Where a valve's needle leaves its air cylinder, something must keep it central and hold its seal in place.

- The aluminium cylinder's floor has a pocket 8 mm across and 4 mm deep. Under it lies a seal pocket, 4.6 mm across, with an O-ring and a back-up ring.
- The needle is hardened steel, ground to 2.00 mm, and moves 1.5 mm at every shot.
- An air port begins 1.25 mm above the floor and must stay open.
- Air at up to 7 bar comes from above and has to reach the O-ring.
- The part must not work loose, and nobody should need to reach it in service.
- No lubrication beyond the grease of assembly. 300 a year.

A hardened needle sliding with little grease wants a softer partner that does not seize, so the guide is free-cutting brass.

It is a plain bush, 4 mm long, and ends level with the cylinder's floor, below the air port. Its lower face covers the rim of the 4.6 mm seal pocket and keeps the O-ring in.

The outside is 8.04 mm, a press of 0.04 mm in the pocket. Air pressure pushes it further home, so it needs no other fixing. A 0.4 mm chamfer on the lower edge leads it in.

The bore is 2.03 mm. Pressing in closes it by less than 0.01 mm, so the needle still runs free, and air passes along the gap to load the O-ring.

Outside and bore are made in one chucking, turned and reamed, so the needle stays on the cylinder's axis.

The part in FreeCAD (millimetres):

```python
"""Rod guide. Pressed into the cylinder's floor over the rod seal. z runs up the needle's axis from the end of the dispensing tip; the cylinder's floor is at z = 88"""

import FreeCAD as App
import Part
from FreeCAD import Vector

UP = Vector(0, 0, 1)
VALVE_FRAME = dict(floor=88, guide=(8, 4))
GUIDE_BOTTOM = VALVE_FRAME["floor"] - VALVE_FRAME["guide"][1]
NEEDLE_D = 2


def turned(profile):
    """Revolves (diameter, z) corners about z."""
    points = [Vector(d / 2, 0, z) for d, z in profile]
    face = Part.Face(Part.makePolygon(points + points[:1]))
    return face.revolve(Vector(0, 0, 0), UP, 360)


d, low, high = VALVE_FRAME["guide"][0] + 0.04, GUIDE_BOTTOM, VALVE_FRAME["floor"]
p = turned([(0, low), (d - 0.8, low), (d, low + 0.4), (d, high), (0, high)])
# fit (H7)
p = p.cut(Part.makeCylinder((NEEDLE_D + 0.03) / 2, high - low, Vector(0, 0, low), UP))

result = p.removeSplitter()
Part.show(result)
```
